This tube is the rear right arm of a six-rotor spraying drone. Distances run outward from the fold hinge's pin; angles run clockwise from the top, looking outward.

- Hinge socket: bore 35.2 mm, from 42 to 88 mm, bonded. Two 4 mm rivets at 66 mm, at 67° and 247°.
- Motor pod: clamps on 35 mm between 440 and 510 mm; beyond 518 mm its plugs need the room. A 5 mm peg at 480 mm enters from the top.
- Whip antenna: a saddle for 35 mm, with a 5.8 mm spigot at 170 mm, at 90°, through which its lead enters.

The motor's leads run inside. The rotor pulls up with 265 N at 630 mm, peak thrust doubled. The angle between peg and rivets sets the rotor's tilt, so it matters. Expect rain, chemicals and daily washing. We build 10,000 aircraft a year, can't make carbon tube, and count every gram.

Bending decides this piece. It is greatest where the tube leaves its socket: 265 N × (630 − 88) mm = 144 N m. The neighbours fix the outside at 35 mm, so only wall and alloy are free.

With a 1 mm wall the section modulus is 883 mm³ and the stress 163 MPa. Aluminium 7075-T6 yields at about three times that, and the tube weighs only some 140 g. The 33 mm bore leaves ample room for the leads.

It is sawn to 476 mm, from 42 to 518, and drilled. The 5.2 mm peg hole and the two 4.1 mm rivet holes are drilled in one jig, because their angle sets the rotor's tilt. The rivet holes lie 23° off the neutral axis and inside the bonded socket. The antenna's 6 mm hole, out in the open span, lies right on the neutral axis, where bending hardly stresses its edge.

Bare 7075 pits in rain and spray chemicals, and a 1 mm wall has little to lose. So the tube is anodised inside and out after drilling, then painted outside, except on the 46 mm that are glued into the socket.

The model, in CadQuery:

```python
"""Long tube rear right."""

import cadquery as cq

RIVET_HOLE = 4.1
LONG_ARM = 630
CANT = 3  # each pod is rolled on its arm to add to its rotor's yaw torque: the sense alternates with the spin
REAR_LEAN = 20  # the side hinges lean, so that the rear arms and their blades fold under the front ones
TUBE_D, TUBE_WALL = 35, 1
TUBE_START, TUBE_END = 42, -112  # from the pivot; from the rotor
LINK_X, LINK_HOLE = 170, 6  # the antenna's plug and lead enter the tube on its neutral axis
ARM_RIVET_X = 66  # two rivets clock and back up the glued socket
PEG_D = 5
POD_PEG_X = -150

hinge_roll = 180 - REAR_LEAN - CANT

# diameter, place along the tube, turn about its axis from +z
tube_holes = [
    (PEG_D + 0.2, LONG_ARM + POD_PEG_X, 0),  # clocks the motor mount
    (RIVET_HOLE, ARM_RIVET_X, hinge_roll + 90),  # their angle to the first sets the rotor's cant
    (RIVET_HOLE, ARM_RIVET_X, hinge_roll - 90),
    (LINK_HOLE, LINK_X, 90),
]

arm = (
    cq.Workplane("YZ")
    .workplane(offset=TUBE_START)
    .circle(TUBE_D / 2)
    .circle(TUBE_D / 2 - TUBE_WALL)
    .extrude(LONG_ARM + TUBE_END - TUBE_START)
)

for d, x, turn in tube_holes:
    bore = (
        cq.Workplane("XY")
        .circle(d / 2)
        .extrude(TUBE_D)
        .rotate((0, 0, 0), (1, 0, 0), turn)
        .translate((x, 0, 0))
    )
    arm = arm.cut(bore)

result = arm
```
